On a sack truck, this piece joins the tops of two uprights and carries the load down to the axle behind them. Taking positions from the truck's middle, the floor and the uprights' axes: the uprights are 30 mm tubes, vertical, 180 mm each side; the axle is a 20 mm tube lying across, 148 mm behind and 127 mm up, with wheel fittings from 180 mm outward and two struts, 145 mm each side, that hold it fore and aft from the uprights' feet; and two back bars are joined to the piece's rear at 52 mm each side, 854 mm up, where its axis is to lie 4 mm behind the uprights' axes. Each back bar pulls it rearward with up to 310 N, each wheel with up to 1,180 N at a kerb, in all weathers, and the yearly need is 20,000.

One bent tube does the work of a crossbar and two stays, with no joints between them. It is 18 x 1.2 mm S355, bent twice on a CNC bender at 50 mm radius, which is 2.8 diameters.

The shoulders just touch the uprights, where they are welded. Between them the back bars bend the top: 310 x 108 / 250 = 134 MPa. In the legs, 1,180 N on 63 mm² is only 19 MPa.

The legs close in by 1.2 degrees each, so the feet land 146 mm from the middle. That leaves about 20 mm to the wheel fittings for the welding torch.

Each foot is pressed flat for 8 mm. The flat is 27.6 mm wide along the axle, so it needs no saddle cut. With both feet pressed shut the tube would be sealed, so each leg has a 3 mm hole to vent and drain it. The holes are on the legs' undersides, through one wall, with their centres 3 mm above the flats. Each takes 3.6 mm² of the leg's 63, which raises the 19 MPa there to 20.

The part in FreeCAD (millimetres):

```python
"""Hoop.

The origin is on the top's axis at the truck's middle, 854 above the floor and 4 behind the uprights' axes.
+Y is the rear and the legs run down -Z; on the truck the hoop leans 11.2 degrees, with its feet to the rear.
"""

from math import hypot, pi, radians, sin, tan

import FreeCAD as App
import Part
from FreeCAD import Vector

WALL = 1.2
TUBE_D, BOW_R = 18, 50  # outside diameter, and bend radius on the tube's axis
FLAT_L = 8
FLAT_W = pi * (TUBE_D - WALL) / 2 + WALL
RUN_OUT = 1.2 * TUBE_D
VENT_D, VENT_UP = 3, 3  # each leg vents and drains at its lowest point, just above the flat
HOOP_HALF, HOOP_Y, HOOP_Z, HOOP_TOE_IN = 160.1, 4, 854, 1.2
AXLE_D = 20
AXLE_Y = 148
TYRE_R = 127
AXLE_Z = TYRE_R
HOOP_H = hypot(AXLE_Y - HOOP_Y, HOOP_Z - AXLE_Z) - AXLE_D / 2 - FLAT_W / 2 * sin(radians(HOOP_TOE_IN))
HOOP_CORNER_X = HOOP_HALF + BOW_R * tan(radians(HOOP_TOE_IN))
HOOP_FOOT_X = HOOP_CORNER_X - HOOP_H * tan(radians(HOOP_TOE_IN))


def bent_tube(path, start, direction, d=TUBE_D):
    outside, inside = (
        path.makePipeShell([Part.Wire([Part.makeCircle(r, start, direction)])], True, False)
        for r in (d / 2, d / 2 - WALL)
    )
    return outside.cut(inside)


def bend(before, corner, after):
    """The arc that rounds a corner of the tube's axis."""
    u = (before - corner).normalize()
    v = (after - corner).normalize()
    half = u.getAngle(v) / 2
    reach = BOW_R / tan(half)
    middle = corner + (u + v).normalize() * (BOW_R / sin(half) - BOW_R)
    return Part.Arc(corner + u * reach, middle, corner + v * reach)


def oval(width, thick, z):
    """A section of a tube that is being pressed flat: two sides and two round edges."""
    x, r = max(width - thick, 0.5) / 2, thick / 2
    if width > thick:
        a, b = Vector(-x, r, z), Vector(x, r, z)
        c, d = Vector(x, -r, z), Vector(-x, -r, z)
        sides = [
            Part.LineSegment(a, b),
            Part.Arc(b, Vector(width / 2, 0, z), c),
            Part.LineSegment(c, d),
            Part.Arc(d, Vector(-width / 2, 0, z), a),
        ]
        return Part.Wire([side.toShape() for side in sides])
    # still round: one circle, its seam beside the middle of the -y side
    y = (r * r - x * x) ** 0.5
    circle = Part.makeCircle(r)
    turn = App.Rotation(Vector(-x, -y, 0), Vector(-y, x, 0), Vector(0, 0, -1), "ZXY")
    circle.Placement = App.Placement(Vector(0, 0, z), turn)
    return Part.Wire([circle])


def pressed_end(length, wall=WALL):
    """A tube's end pressed flat across y, from its tip at z = 0 to where it is round again."""
    bore, width, thick = TUBE_D - 2 * wall, pi * (TUBE_D - wall) / 2 + wall, 2 * wall
    outside = Part.makeLoft([oval(width, thick, length), oval(TUBE_D, TUBE_D, length + RUN_OUT)], True)
    inside = Part.makeLoft([oval(width - thick, 0.1, length), oval(bore, bore, length + RUN_OUT)], True)
    flat = Part.Face(oval(width, thick, 0)).extrude(Vector(0, 0, length))
    return flat.fuse(outside).cut(inside)


def vent(z):
    """A hole through the -y wall alone, the leg's underside, from the tube's axis outward."""
    return Part.makeCylinder(VENT_D / 2, TUBE_D, Vector(0, 0, z), Vector(0, -1, 0))


def bow(feet, corner_x, top, flat):
    """An inverted U whose feet are pressed flat and drained."""
    left, right = (foot.multVec(Vector(0, 0, flat + RUN_OUT)) for foot in feet)
    corners = [Vector(-corner_x, 0, top), Vector(corner_x, 0, top)]
    bend_1 = bend(left, corners[0], corners[1])
    bend_2 = bend(corners[0], corners[1], right)
    path = Part.Wire([
        Part.LineSegment(left, bend_1.StartPoint).toShape(),
        bend_1.toShape(),
        Part.LineSegment(bend_1.EndPoint, bend_2.StartPoint).toShape(),
        bend_2.toShape(),
        Part.LineSegment(bend_2.EndPoint, right).toShape(),
    ])
    part = bent_tube(path, left, feet[0].Rotation.multVec(Vector(0, 0, 1)))
    end = pressed_end(flat).cut(vent(flat + VENT_UP))
    for foot in feet:
        leg_end = end.copy()
        leg_end.Placement = foot
        part = part.fuse(leg_end)
    return part


feet = [
    App.Placement(Vector(s * HOOP_FOOT_X, 0, -HOOP_H), App.Rotation(Vector(0, 1, 0), s * HOOP_TOE_IN))
    for s in (-1, 1)
]  # flats stand on the axle in place of saddles

result = bow(feet, HOOP_CORNER_X, 0, FLAT_L)
Part.show(result)
```
